Beside a prosthetic thumb the palm has an opening that needs closing, in front and behind the thumb. Measure x toward the thumb, y toward the back and z up, from the arm's axis at the wrist stub's end.

The opening starts at x -5.6 and runs from z 25.8 to 71.8, with a 17.5 mm radius at its inner top corner. The palm's face there is at y -24.4 at the bottom and leans back 7.8°. The frame's front is at y -11.5, its edge at x 11.3, with 2.7 mm holes at x/z 0.5/38.5 and 7.5/66.5. The back cover's edge is at y 2.

The thumb turns about a vertical axis at x 20, y -10, from 10° to 95° forward of sideways. Its hub is 12 mm wide, z 26.4 to 42.2. Above z 46 its arm stays 14.6 mm from the axis. The case of its drive stands above the hub from z 43 to 63.5, out to x 26.2 and forward to y -16.2. A stop lug hangs from it at x 23 to 26.2, down to z 38.5.

Hands touch it, and so does whatever the hand grips. 100 a year.

One piece does both jobs: a face that continues the palm, and a wall behind the thumb. Both run mostly upright, so it is printed in PETG standing on its top edge, with a brim. It needs support under the bosses, the rounded corner and the rear wall's edge at z 42.7, which starts in the air 28.7 mm above the bed.

The face is 1.5 mm thick and lies 0.4 mm inside the opening at its side and top. Below z 46 only a leg up to x 6.2 remains, which leaves the hub free to swing forward. Above that the face runs on to x 30 and turns back with a 4.5 mm radius. That corner stays within about 13.5 mm of the thumb's axis, inside the arm's 14.6.

The rear wall is 1.4 mm thick with its front at y -4.5. Round the hub it becomes a niche of 7.5 mm radius, about 1.5 mm clear of the hub's round back, and it is notched 0.4 mm clear of the lug. The tightest spot is the niche's outer edge: the hub's flat side passes it by only 0.3 mm when the thumb is fully spread, so the edge is filed back if it rubs. Two 7 mm bosses stand on the frame at its holes and take melted-in inserts, so no screw shows in the palm.

The model, in CadQuery:

```python
"""Thumb panel."""

import math
import cadquery as cq

WRIST_TOP = 19
PALM_LEFT, PALM_RIGHT, PALM_FULL_Z = -44.5, 43.5, 85  # the sides flare from the wrist to their full width
PALM_ROOT_R = 25.3
PALM_LEAN = 7.8  # the palm's face leans back from the wrist, in degrees
PALM_BACK = 16.5  # at the knuckles
PALM_BACK_R = 7  # long edges at the knuckles
PALM_ROWS_Z = range(WRIST_TOP, 116, 8)
SEAM_Y = 2
RECESS_X, RECESS_Z, RECESS_R = -5.6, (25.8, 71.8), 17.5
PANEL_GAP, PANEL_T = 0.4, 1.5
PANEL_RIGHT, PANEL_LEG_X, PANEL_NOTCH_Z, PANEL_NOTCH_R, PANEL_EDGE_R = 30, 6.2, 46, 6.5, 4.5
THUMB_WALL_Y, THUMB_WALL_T, THUMB_WALL_X, NICHE_TOP = -4.5, 1.4, 28.7, 42.7
PANEL_SCREWS = ((0.5, 38.5), (7.5, 66.5))
FRAME_T, FRAME_BACK = 6, -5.5
FRAME_FRONT = FRAME_BACK - FRAME_T
FRAME_NECK_X = (-21, 11.3)
SWIVEL_AT = (20, -10)
BASE_W = 12
SWIVEL_BOSS_R = 6.2
HOME_LUG_X = 23
HOME_LUG_Z = 38.5
FAR = 150


def outline(corners):
    """A sketch through corners (a, b), or (a, b, radius) where they are rounded."""
    flat = [c[:2] for c in corners]
    sketch = cq.Sketch().polygon(flat + flat[:1])
    for a, b, radius in (c for c in corners if len(c) == 3):
        sketch = sketch.reset().vertices(cq.selectors.NearestToPointSelector((a, b, 0))).fillet(radius)
    return sketch.reset()


def block(x, y, z):
    return cq.Workplane("XY", origin=(x[0], y[0], z[0])).box(x[1] - x[0], y[1] - y[0], z[1] - z[0], centered=False)


def palm_front(z):
    return -PALM_ROOT_R + (z - WRIST_TOP) * math.tan(math.radians(PALM_LEAN))


def palm_row(z):
    """Left, right and back of the palm at z, and the radius of its back edges."""
    flare, rise = min((z - WRIST_TOP) / (PALM_FULL_Z - WRIST_TOP), 1), (z - WRIST_TOP) / (PALM_ROWS_Z[-1] - WRIST_TOP)
    late = 1.12 * flare ** 2 / (flare + 0.12)  # the thumb's side leaves the wrist upright
    round_r = PALM_ROOT_R - 0.5
    return (PALM_LEFT - (PALM_LEFT + PALM_ROOT_R) * (1 - flare) ** 3, PALM_RIGHT - (PALM_RIGHT - PALM_ROOT_R) * (1 - late) ** 4,
            PALM_ROOT_R - (PALM_ROOT_R - PALM_BACK) * rise ** 2 * (3 - 2 * rise),
            PALM_BACK_R + (round_r - PALM_BACK_R) * (1 - rise) ** 2)


def palm_loft(inset, face):
    """The skin from the round wrist to the flat knuckles, made smaller by inset; its front lies at face at an inset of 0.4."""
    rows = []
    for z in PALM_ROWS_Z:
        left, right, back, back_r = palm_row(z)
        front_r = min(SEAM_Y - face, back - back_r - face - 0.3)
        left, right, front, back = left + inset, right - inset, face + inset - 0.4, back - inset
        row = outline([(left, front, front_r - inset), (right, front, front_r - inset), (right, back, back_r - inset),
                       (left, back, back_r - inset)]).faces().val()
        rows.append(row.outerWire().moved(cq.Location((0, 0, z))))
    return cq.Workplane(obj=cq.Solid.makeLoft(rows))


def panel_sheet(inset):
    """All that lies behind the panel's face and inside its rounded right edge."""
    z, right = RECESS_Z[0], PANEL_RIGHT - inset
    front = palm_front(z) + inset
    profile = outline([(-20, front), (right, front, PANEL_EDGE_R - inset), (right, 10), (-20, 10)]).faces().val()
    lean = math.radians(PALM_LEAN)
    return cq.Solid.extrudeLinear(profile.moved(cq.Location((0, 0, z))), cq.Vector(0, 60 * math.sin(lean), 60 * math.cos(lean)))


def thumb_wall(high):
    """Closes the recess behind the thumb, with a niche for its hub"""
    low, (x, y), niche_r = RECESS_Z[0] + PANEL_GAP, SWIVEL_AT, BASE_W / 2 + 1.5
    zone = [(FRAME_NECK_X[1] + 0.5, low), (FAR, low), (FAR, high), (THUMB_WALL_X, high), (THUMB_WALL_X, NICHE_TOP),
            (FRAME_NECK_X[1] + 0.5, NICHE_TOP)]
    niche = (
        cq.Workplane("XY", origin=(x, y, low))
        .circle(niche_r + THUMB_WALL_T)
        .extrude(NICHE_TOP - low)
        .intersect(block((x - 15, x + 15), (THUMB_WALL_Y + 0.2, THUMB_WALL_Y + 10.2), (low, NICHE_TOP)))
    )
    return (
        palm_loft(0.4, THUMB_WALL_Y)
        .cut(palm_loft(0.4 + THUMB_WALL_T, THUMB_WALL_Y))
        .intersect(cq.Workplane("XZ", origin=(0, SEAM_Y - 0.2, 0)).polyline(zone).close().extrude(20))
        .union(niche)
        .cut(cq.Workplane("XY", origin=(x, y, low)).circle(niche_r).extrude(NICHE_TOP - low))
        .cut(block((HOME_LUG_X - PANEL_GAP, x + SWIVEL_BOSS_R + PANEL_GAP), (y, SEAM_Y), (HOME_LUG_Z - PANEL_GAP, NICHE_TOP)))
    )


left, low, high = RECESS_X + PANEL_GAP, RECESS_Z[0] + 2 * PANEL_GAP, RECESS_Z[1] - PANEL_GAP
panel = (
    cq.Workplane("XZ", origin=(0, THUMB_WALL_Y + 0.6, 0))
    .placeSketch(outline([(left, low, 0.6), (PANEL_LEG_X, low, 1), (PANEL_LEG_X, PANEL_NOTCH_Z, PANEL_NOTCH_R),
                          (PANEL_RIGHT + 0.4, PANEL_NOTCH_Z, 1.8), (PANEL_RIGHT + 0.4, high), (left, high, RECESS_R - PANEL_GAP)]))
    .extrude(40)
    .intersect(panel_sheet(0))
    .faces("<Y")
    .edges()
    .filter(lambda e: e.Center().x < PANEL_RIGHT - PANEL_EDGE_R - 0.1)
    .fillet(0.6)
    .cut(panel_sheet(PANEL_T))
    .union(thumb_wall(high))
)

# insert bosses
for x, z in PANEL_SCREWS:
    boss = cq.Workplane("XZ", origin=(x, FRAME_FRONT, z)).circle(7 / 2).extrude(FRAME_FRONT - palm_front(z) - 0.9)
    bore = cq.Workplane("XZ", origin=(x, FRAME_FRONT, z)).circle(3.5 / 2).extrude(4.55)
    panel = panel.union(boss).cut(bore)

result = panel
```
